Please design the visible top of a toy quadcopter (100,000 a year, no wires or body screws in sight). Datum: craft centre, nose -y, ground z 0, mm.

The lower half ends at z 25, with nests 3.5 wide and 1 deep at (0, -55), (0, 38), (±28, -33), (±26, 25.5). Screws 1.4 x 5 come up from z 23.

Rotor axes stand 117.5 out on the diagonals. At each:

- frame eyes topped at z 25, 15.2 outboard and 24 inboard, to be clamped by the same screws
- the same frame's ring round the axis, 23.8 across and topped at z 25, which must not roll about the arm
- a gear 21.5 across up to z 29, its 5.2 hub rising through the top
- a 7 mm motor ending at z 25, 12.65 inboard, which must not creep up and needs air; its shaft, with a pinion 4.9 across, reaches z 30
- a bumper seated at z 34, with 2.0 holes 6.5 from the axis at ±71° to the arm, and a screw 6.5 outboard

The circuit board's aerial reaches z 42. A grey screen, an orange panel and two headlight lenses, over LEDs at (±15.6, -55.5), are cemented on top. A switch knob on the right, y -7, reaches z 24.8.

The top must look clean and still clamp four drives, so I mould it in ABS with 0.9 walls, a good surface that takes solvent cement. It parts flat at the seam.

Six hollow bosses end in 3.3 spigots that centre it in the lower half. At each rotor, more bosses press on the frame's eyes, and a 3.5 post overlaps the motor's edge and keeps it down.

The deck is flat at z 34, where the bumper sits. Two 1.9 pins locate the bumper, and a boss beneath takes its screw. The hub's hole is 6.4, about 0.6 clear all round, and slots in the deck let air through to the drive.

A domed canopy clears the aerial. The cemented pieces lie in recesses 0.6 deep. The panel's recess keeps a bridge across its window, where the sprue stands, so the panel hides the mark. The arms' tops meet in a crease, which stiffens a thin wall.

The part in build123d (millimetres):

```python
"""Upper shell."""

import functools
import math
from build123d import *

ROTOR_R = 117.5  # from the middle to a rotor axis
SEAM = 25  # height of the joint between the shells
WALL = 0.9
DRAFT = 0.7
ARMS = {"rear left": 45, "rear right": 135, "front right": 225, "front left": 315}
PLAN = [(0, -67), (9, -66.6), (16.3, -65), (19.9, -61), (21.6, -53), (23, -42), (24.2, -28), (24.5, -13), (24.2, 3), (23, 19), (20.8, 31), (16.8, 40.7), (9.3, 45.7), (0, 47)]
BACK = [(SEAM, -67, 47, 24.5), (28, -66.2, 46.7, 24.3), (31, -64.8, 46, 23.9), (33.5, -62.8, 45, 23.1), (35.5, -60.2, 43.5, 21.7), (36.8, -55.8, 41, 19.5), (37.6, -50, 38, 16.2), (38, -44, 34, 12)]
BELLY_Z = 11
BELLY = [(SEAM, -67, 47, 24.5), (22, -65.8, 46.8, 24), (18.5, -63, 46.2, 22.9), (15.3, -58.8, 45.4, 21.5), (13, -54, 44.4, 20.1), (11.6, -49.5, 43.3, 18.8), (BELLY_Z, -45, 42, 17.5)]
CANOPY_BASE = 31
CANOPY = [(-47, 10, 35.5), (-43.5, 11.2, 38.8), (-39, 12.8, 41.7), (-32, 14.8, 45.8), (-24, 16, 49.2), (-16, 16.6, 51.2), (-8, 16.7, 52.1), (3, 16.5, 52.7), (14, 16.2, 52.1), (24, 15.6, 50.3), (32, 14.5, 47.8), (37.5, 13, 44.5), (41, 10.8, 40), (42.8, 7.5, 34.5)]
DOME = [(1, 0), (0.97, 0.27), (0.91, 0.53), (0.78, 0.77), (0.56, 0.92), (0.29, 0.98), (0, 1)]
FRONT_ROOT = [(16.5, -57, 19.5, -3, 35.6, 14.2), (19.8, -54.5, 22.7, -7, 35.4, 14), (21.6, -51.3, 24.3, -11, 34.6, 14.6), (23.4, -48.9, 26, -14.6, 34, 15.1), (25.7, -47.6, 28.4, -18.1, 33.6, 15.5), (28.6, -47.7, 31.8, -21.9, 33.3, 15.9), (32.4, -49.9, 37, -27.2, 33.1, 16.3), (37.5, -53.5, 44.5, -34.7, 33, 16.9), (43.5, -57.8, 52.5, -42.6, 32.8, 17.7), (50, -62.6, 60, -50, 32.6, 18.4)]
REAR_ROOT = [(22.6, -2, 13.5, 41, 35.4, 14), (24.2, 2.3, 16, 39.6, 34.6, 14.6), (25.8, 6, 18.5, 38.7, 34, 15.1), (28, 9.7, 21, 38.8, 33.6, 15.5), (31.2, 13.9, 24.2, 40.2, 33.3, 15.9), (36.4, 20.2, 28.6, 43.4, 33.1, 16.3), (44, 29.2, 35, 48.7, 33, 16.9), (52.5, 39.5, 42.3, 54.9, 32.8, 17.7), (60.9, 49.4, 49.4, 60.9, 32.6, 18.4)]
NECK = [(87, 7.5, 32.7, 19.1), (94, 7.3, 32.7, 19.8), (100, 7.8, 32.6, 20.5), (105, 8.5, 32.4, 21), (110, 8.9, 32.2, 21.4)]  # radius, half width, ridge, keel
RIDGE = [(1, 0), (0.96, 0.24), (0.86, 0.47), (0.67, 0.67), (0.43, 0.82), (0.21, 0.92), (0, 1)]  # the halves meet in a crease
KEEL = [(1, 0), (0.96, 0.27), (0.87, 0.53), (0.71, 0.75), (0.5, 0.9), (0.26, 0.98), (0, 1)]
POD_R, POD_TIP_R, POD_TIP = 13.4, 6.5, 14.1
DECK, POD_FLOOR = 34, 20.2
POD_TOP = [(0, SEAM), (0.2, 32.2), (1.7, DECK)]
POD_BOTTOM = [(0, SEAM), (0.15, 21.4), (1.1, POD_FLOOR)]
LUG_X, LUG_D, LUG_Z = 15.2, 5.7, (21.2, 29.5)
SLOT_R, SLOT_W, SLOT_ARCS, SLOT_FLANK, PINION_HOLE = 10.2, 1.4, ((12, 48), (74, 104)), (3.6, 8.4), 4.3
POST_X, POST_D = -17.3, 3.5  # the post that keeps the motor down; its core hole shows in the deck
RECESS = 0.6
SCREEN = [(0, -39.9), (5.3, -39.3), (8.2, -37), (9.6, -31.5), (9.3, -25.5), (7.2, -20), (4, -17.2), (0, -16.5)]
SCREEN_GAP = 0.8
TOP_PANEL = [(4.8, -8), (7.7, 8), (8.1, 21), (7.6, 33)]
GATE_Y = 3  # a bridge under the top panel takes the sprue
STRIP = [(11.3, -68), (11.5, -64), (13.2, -58), (15.6, -50), (18.3, -50), (17, -58), (15.8, -63), (15.4, -68)]  # headlight
MASK_Y, MASK_Z = -59.7, 29.8  # upper and lower edge of the sunk front face
SCOOP_W, SCOOP_Z, SCREEN_RIM = 19.6, 36.8, 2.8  # the scoop ends in a step under the screen's rim
CREASES = [[(19.7, -53), (18.2, -43), (17.6, -34), (16.9, -25), (15.2, -13)], [(11.4, -46.5), (13.8, -39.3), (15.2, -32), (15.1, -22)]]  # on each shoulder
CREASE_W, CREASE_H = 0.8, 0.25
HEADLAMP, HEADLAMP_Z, HEADLAMP_WINDOW = (15.6, -55.5), 28, 2.2
SCREW_D = 1.4
PILOT = 0.8  # of the screw's diameter
BOSS_D = 3.3
SPIGOT = 1
BODY_BOSSES = [(0, -55), (0, 38), (28, -33), (-28, -33), (26, 25.5), (-26, 25.5)]
NECK_X = -24
RIB_AT = ((52, 20.5, 30.3), (79, 22.3, 30))  # radius, top of the lower rib, bottom of the upper one
SEAM_TAB, SEAM_TAB_PLAY = (1.7, 1.8), 0.1  # from the wall, and past the seam
ARM_TABS = {-1: (57, 84), 1: (70, 97)}  # radii, in the lower and the upper shell
HULL_TABS = [((10, -50), -90), ((0, 1), 0), ((10, 30), 90)]  # in the lower shell: seen from this point, on this heading
MODULE = 0.3
PINION_TEETH = 14
GEAR_TEETH = 70
MESH_PLAY = 0.05
MOTOR_X = -MODULE * (PINION_TEETH + GEAR_TEETH) / 2 - MESH_PLAY
GEAR_Z = 27
GEAR_W = 2
HUB_D = 5.2
RING_GRIPS = [(0, 12.2), (0, -12.2)]  # the ring lies between ribs of both shells here, so that the pod frame cannot roll
GUARD_SPAN = 71
GUARD_PIN_R = 6.5
GUARD_PIN_D = 2
BOARD_Z = 26
SWITCH_AT = (-20, -7)
SWITCH_CASE = (4.4, 8.6, 4.4)
SWITCH_TRAVEL = 2
KNOB = 2


def sunk(grid, depth, closed):
    """A grid of points on a skin, each moved by depth along the skin's normal."""

    def run(a, p, b):
        return b - a if p in (a, b) else (p - a).normalized() + (b - p).normalized()

    def normal(i, j):
        row, last = grid[i], len(grid[i]) - 1
        a, b = (row[j - 1], row[(j + 1) % len(row)]) if closed else (row[max(j - 1, 0)], row[min(j + 1, last)])
        return run(a, row[j], b).cross(run(grid[max(i - 1, 0)][j], row[j], grid[min(i + 1, len(grid) - 1)][j])).normalized()

    return [[p + normal(i, j) * depth for j, p in enumerate(row)] for i, row in enumerate(grid)]


@functools.cache
def hull(side, depth=0):
    """The fuselage above (1) or below (-1) the seam, lofted through its waterlines; depth: so far under its skin."""
    lines = BACK if side > 0 else BELLY
    ring = PLAN + [(-x, y) for x, y in PLAN[-2:0:-1]]
    _, nose, tail, half = lines[0]
    grid = [[Vector(x * w / half, a + (y - nose) * (b - a) / (tail - nose), z) for x, y in ring] for z, a, b, w in lines]
    if depth:
        grid = sunk(grid, -side * depth, True)
        grid[0] = [Vector(p.X, p.Y, SEAM - side * depth / 2) for p in grid[0]]
        grid[-1] = [Vector(p.X, p.Y, lines[-1][0] - side * depth) for p in grid[-1]]
    steps = [0]
    for p, q in zip(ring, ring[1:] + ring[:1]):
        steps.append(steps[-1] + math.dist(p, q))
    return Solid.make_loft([Wire([Edge.make_spline(row, periodic=True, parameters=steps)]) for row in grid])


def vault(rows, profile, base, depth, crease=False):
    """A loft of upright arches that stand on z = base, round or creased at the top; a row is (one foot, the other foot, crown)."""
    shape = profile + [(-across, up) for across, up in profile[-2::-1]]
    side = math.copysign(1, rows[0][2] - base)
    grid = [[(Vector(*a) * (1 + s) + Vector(*b) * (1 - s)) / 2 + Vector(0, 0, base + (crown - base) * up) for s, up in shape] for a, b, crown in rows]
    if depth:
        inner = sunk(grid, side * depth, False)
        for row in inner:
            row[0], row[-1] = (Vector(p.X, p.Y, base - side * depth / 3) for p in (row[0], row[-1]))
        for k in (0, -1):  # the buried ends stay flat
            end = Plane(origin=grid[k][0], z_dir=(grid[k][-1] - grid[k][0]).cross(Vector(0, 0, 1)))
            inner[k] = [p.project_to_plane(end) for p in inner[k]]
        grid = inner
    spans = (slice(len(profile)), slice(len(profile) - 1, None)) if crease else (slice(None),)
    return Solid.make_loft([Wire([*(Edge.make_spline(row[span], parameters=list(range(len(row[span])))) for span in spans), Edge.make_line(row[-1], row[0])]) for row in grid])


@functools.cache
def canopy(depth=0):
    return vault([((w, y), (-w, y), top) for y, w, top in CANOPY], DOME, CANOPY_BASE, depth)


def polar(r, angle, across=0):
    c, s = math.cos(math.radians(angle)), math.sin(math.radians(angle))
    return (r * c - across * s, r * s + across * c)


@functools.cache
def arms(side, depth=0):
    left = []
    for root, angle in ((REAR_ROOT, ARMS["rear left"]), (FRONT_ROOT, ARMS["front left"])):
        rows = [(r[:2], r[2:4], *r[4:]) for r in root] + [(polar(r, angle, -w), polar(r, angle, w), *z) for r, w, *z in NECK]
        left.append(vault([(a, b, ridge if side > 0 else keel) for a, b, ridge, keel in rows], RIDGE if side > 0 else KEEL, SEAM, depth, side > 0))
    return left + [arm.mirror(Plane.YZ) for arm in left]


def teardrop(big, small, apart, z=0):
    """Two circles, at the origin and at x = -apart, and their tangents."""
    s = (big - small) / apart
    c = math.sqrt(1 - s * s)
    a, b, d, e = (-big * s, big * c, z), (-apart - small * s, small * c, z), (-apart - small * s, -small * c, z), (-big * s, -big * c, z)
    return Wire([Edge.make_three_point_arc(e, (big, 0, z), a), Edge.make_line(a, b), Edge.make_three_point_arc(b, (-apart - small, 0, z), d), Edge.make_line(d, e)])


def pod(side, depth=0):
    (_, z0), (i1, z1), (i2, z2) = POD_TOP if side > 0 else POD_BOTTOM
    rows = [(depth, z0 - side * depth / 4), (i1 + depth, z1 - side * depth * 0.38), (i2 + depth * 0.47, z2 - side * depth)]
    return Solid.make_loft([teardrop(POD_R - i, POD_TIP_R - i, POD_TIP, z) for i, z in rows], ruled=True)


PODS = [Rot(0, 0, angle) * Pos(ROTOR_R, 0, 0) for angle in ARMS.values()]
HEADLAMPS = [(HEADLAMP[0], HEADLAMP[1]), (-HEADLAMP[0], HEADLAMP[1])]
GUARD_PINS = [polar(GUARD_PIN_R, a) for a in (-GUARD_SPAN, GUARD_SPAN)]


def peg(d, tip, root, draft=DRAFT):
    """A boss, pin or core pin along z: d across at its tip, wider toward its root."""
    wide = d + 2 * abs(root - tip) * math.tan(math.radians(draft))
    base = Plane(origin=(0, 0, tip), z_dir=(0, 0, root - tip), x_dir=(1, 0, 0))
    return Solid.make_cone(d / 2, wide / 2, abs(root - tip), base) if draft else Solid.make_cylinder(d / 2, abs(root - tip), base)


def rib(length, width, tip, root, draft=DRAFT):
    """A rib, length along x: its size at the tip, wider toward its root."""
    more = 2 * abs(root - tip) * math.tan(math.radians(draft))
    return Solid.make_loft([Wire.make_rect(length + m, width + m, Plane.XY.offset(z)) for m, z in ((0, tip), (more, root))], ruled=True)


def upright(face, z0, z1):
    return Solid.extrude(Pos(0, 0, z0) * face, (0, 0, z1 - z0))


def screen_plan(grow):
    points = [Vector(p) for p in SCREEN + [(-x, y) for x, y in SCREEN[-2:0:-1]]]
    outward = [(b - a).cross(Vector(0, 0, 1)).normalized() for a, b in zip(points[-1:] + points[:-1], points[1:] + points[:1])]
    with BuildSketch() as plan:
        with BuildLine():
            half = [p + way * grow for p, way in zip(points, outward)][: len(SCREEN)]
            for hand in (1, -1):
                add(Edge.make_spline([(hand * p.X, p.Y) for p in half], [(hand, 0), (-hand, 0)], scale=False))
        make_face()
    return plan.face()


def panel_plan(grow):
    edge = [(x + grow * out, y + grow * end) for (x, y), out, end in zip(TOP_PANEL, (0.8, 1, 1, 1), (-1, 0, 0, 1))]
    with BuildSketch() as plan:
        with BuildLine():
            left, right = Spline(edge), Spline([(-x, y) for x, y in edge])
            Line(left @ 0, right @ 0)
            Line(left @ 1, right @ 1)
        make_face()
        fillet(plan.vertices(), 1.8 + grow)
    return plan.face()


def strip_plan(hand, grow):
    end = max(y for _, y in STRIP)
    with BuildSketch() as plan:
        with BuildLine():
            inner, outer = (Spline([(hand * (x + out * grow), y + grow * (y == end)) for x, y in edge]) for edge, out in ((STRIP[:4], -1.1), (STRIP[4:], 1.1)))
            Line(inner @ 1, outer @ 0)
            Line(outer @ 1, inner @ 0)
        make_face()
    return plan.face()


def mask_plan(grow):
    """The sunk front face together with the seats of both headlights."""
    with BuildSketch() as plan:
        add([strip_plan(hand, grow) for hand in (1, -1)])
        with Locations((0, MASK_Y + grow)):
            Rectangle(28, 6.5 + 2 * grow, align=(Align.CENTER, Align.MAX))
    return plan.face()


def crease_plan(points):
    """A narrow strip along a line, which runs out at its front end."""
    with BuildSketch() as plan:
        with BuildLine():
            inner, outer = (Spline([(x + way * CREASE_W / (2 if k else 8), y) for k, (x, y) in enumerate(points)]) for way in (-1, 1))
            Line(inner @ 0, outer @ 0)
            Line(inner @ 1, outer @ 1)
        make_face()
    return plan.face()


@functools.cache
def tab_places(side):
    """On the inside of the upper (1) or lower (-1) shell's rim: x points away from the wall, z to the other shell"""
    sights = [(room, polar(r, ARMS[name]), ARMS[name] + turn) for room, name in zip(arms(side, WALL), ("rear left", "front left")) for r in ARM_TABS[side] for turn in (90, -90)]
    if side < 0:
        sights += [(hull(side, WALL), start, angle) for start, angle in HULL_TABS]
    places = []
    for room, start, angle in sights:
        way = Vector(polar(1, angle))
        point, normal = max(room.find_intersection_points(Axis((*start, SEAM), way)), key=lambda hit: hit[0].dot(way))
        places += [Plane(origin=(hand * point.X, point.Y, SEAM), x_dir=(-hand * normal.X, -normal.Y, 0), z_dir=(0, 0, -side)).location for hand in (1, -1)]
    return places


def tab_root():
    """The gusset that carries a seam tab on its own shell's wall."""
    return Pos(SEAM_TAB[0] / 2 - 0.5, 0) * rib(SEAM_TAB[0] + 1, WALL, 0, -11)


def tab_tip():
    """The part of a tab past the seam; its slant leads the other wall in."""
    out, high = SEAM_TAB
    return Solid.make_loft([Pos((x + out - less) / 2, 0, z) * Wire.make_rect(out - less - x, WALL - less) for x, less, z in ((SEAM_TAB_PLAY, 0, 0), (out - 0.8, 0.1, high))], ruled=True)


@functools.cache
def upper_body(depth):
    """The skin above the seam (depth 0), or the room under it (depth WALL)."""
    with BuildPart() as hood:
        add(hull(1, depth))
        add(upright(mask_plan(0.1 + depth), MASK_Z - depth, 40) - hull(1, depth + RECESS), mode=Mode.SUBTRACT)
    with BuildPart() as cabin:
        add(canopy(depth))
        for plan in (screen_plan(SCREEN_GAP + depth), panel_plan(0.12 + depth)):
            add(upright(plan, 36, 56) - canopy(depth + RECESS), mode=Mode.SUBTRACT)
    with BuildPart() as whole:
        add([hood.part, cabin.part])
        with BuildSketch(Plane.XY.offset(SCOOP_Z - depth)):  # scoop ahead of the screen
            with Locations((0, -47)):
                Rectangle(SCOOP_W + 2 * depth, 22)
            add(screen_plan(SCREEN_RIM - depth), mode=Mode.SUBTRACT)
        extrude(amount=8, mode=Mode.SUBTRACT)
        add(arms(1, depth))
        with Locations(*PODS):
            add(pod(1, depth))
    return whole.part


@functools.cache
def upper_outside():
    with BuildPart() as lug:
        add(peg(LUG_D - 0.12, LUG_Z[1], SEAM))
        fillet(lug.edges().sort_by(Axis.Z)[-1], 2)
    with BuildPart() as creases:
        add([upright(crease_plan([(hand * x, y) for x, y in line]), CANOPY_BASE, 40) for line in CREASES for hand in (1, -1)])
        add(hull(1, -CREASE_H), mode=Mode.INTERSECT)
    with BuildPart() as outside:
        add(upper_body(0))
        add(creases.part)
        with Locations(*PODS):
            with Locations((LUG_X, 0)):
                add(lug.part)
            with Locations(*GUARD_PINS):
                add(peg(GUARD_PIN_D - 0.1, DECK + 3.3, DECK - 0.3))
    return outside.part


def body_boss(top):
    """A screw boss from its spigot up to top, cored to the roof of the arms."""
    with BuildPart() as boss:
        add(peg(BOSS_D, SEAM - SPIGOT, top))
        chamfer(boss.edges().sort_by(Axis.Z)[0], 0.3)
        add(peg(PILOT * SCREW_D - 0.13, SEAM + 8.5, SEAM - SPIGOT, 0.6), mode=Mode.SUBTRACT)
    return boss.part


@functools.cache
def upper_inside():
    """All that the core forms: the room, less bosses and ribs, with the pilot holes."""
    pilot = PILOT * SCREW_D
    with BuildPart() as fittings:
        with Locations(*BODY_BOSSES):
            add(body_boss(46))
        with Locations(*tab_places(1)):
            add([tab_root(), tab_tip()])
        with Locations(*PODS):
            with Locations((NECK_X, 0)):
                add(peg(BOSS_D, SEAM, DECK))
                add(peg(pilot - 0.1, SEAM + 6, SEAM), mode=Mode.SUBTRACT)
            with Locations((POST_X, 0)):
                add(peg(POST_D, SEAM, DECK))
            with Locations((GUARD_PIN_R, 0)):
                add(peg(3.1, GEAR_Z + GEAR_W + 0.8, DECK))
            with Locations(*RING_GRIPS):
                add(rib(0.9, 2, SEAM, DECK))
            for r, _, z in RIB_AT:
                with Locations((r - ROTOR_R, 0)):
                    add(rib(0.9, 22, z, DECK))
    with BuildPart() as inside:
        add(upper_body(WALL))
        add(fittings.part, mode=Mode.SUBTRACT)
        with Locations(*PODS), Locations((LUG_X, 0)):
            add(peg(pilot - 0.06, LUG_Z[1] - 0.9, SEAM - 0.2))
    return inside.part


@functools.cache
def upper_openings():
    """Holes, slots and windows, which the cavity forms."""
    flank = 90 + math.degrees(math.asin((POD_R - POD_TIP_R) / POD_TIP))
    with BuildSketch() as deck:
        Circle(HUB_D / 2 + 0.6)
        with Locations((MOTOR_X, 0)):
            Circle(PINION_HOLE / 2)
        for side in (1, -1):
            for start, end in SLOT_ARCS:
                SlotArc(Edge.make_three_point_arc(*(polar(SLOT_R, side * a) for a in (start, (start + end) / 2, end))), SLOT_W)
            with Locations(polar(SLOT_R, side * flank, side * sum(SLOT_FLANK) / 2)):
                RectangleRounded(SLOT_W, SLOT_FLANK[1] - SLOT_FLANK[0] + 0.8, 0.4, rotation=side * flank)
    with BuildPart() as openings:
        with Locations(*PODS):
            add([upright(face, DECK - WALL - 0.3, DECK + 0.3) for face in deck.faces()])
            with Locations((POST_X, 0)):
                add(peg(1.6, SEAM + 1.2, DECK + 0.3))
            with Locations((GUARD_PIN_R, 0)):
                add(peg(PILOT * SCREW_D - 0.06, GEAR_Z + GEAR_W + 0.5, DECK + 0.3))
        with Locations(*HEADLAMPS):
            add(peg(HEADLAMP_WINDOW, HEADLAMP_Z + 4, 38, 0))
        for plan in (screen_plan(-1.2), panel_plan(-1.3)):
            add(upright(plan, 39, 54))
        with Locations((0, GATE_Y, 46)):
            Box(20, 8, 20, mode=Mode.SUBTRACT)
    return openings.part


def upper_spigots():
    """All that reaches below the seam."""
    with BuildPart() as spigots:
        with Locations(*BODY_BOSSES):
            add(body_boss(SEAM))
        with Locations(*tab_places(1)):
            add(tab_tip())
    return spigots.part


def switch_notch(side):
    """The way out for the switch's knob, above (1) or below (-1) the seam, with 0.5 of room round its travel"""
    return Pos(-24, SWITCH_AT[1]) * rib(4, KNOB + 1 + SWITCH_TRAVEL, BOARD_Z - SWITCH_CASE[2] / 2 + side * (KNOB / 2 + 0.5), SEAM - side * 0.2)


with BuildPart() as shell:
    add(upper_outside())
    add(upper_spigots())
    add(upper_inside(), mode=Mode.SUBTRACT)
    add(upper_openings(), mode=Mode.SUBTRACT)
    add(switch_notch(1), mode=Mode.SUBTRACT)

result = shell.part
```
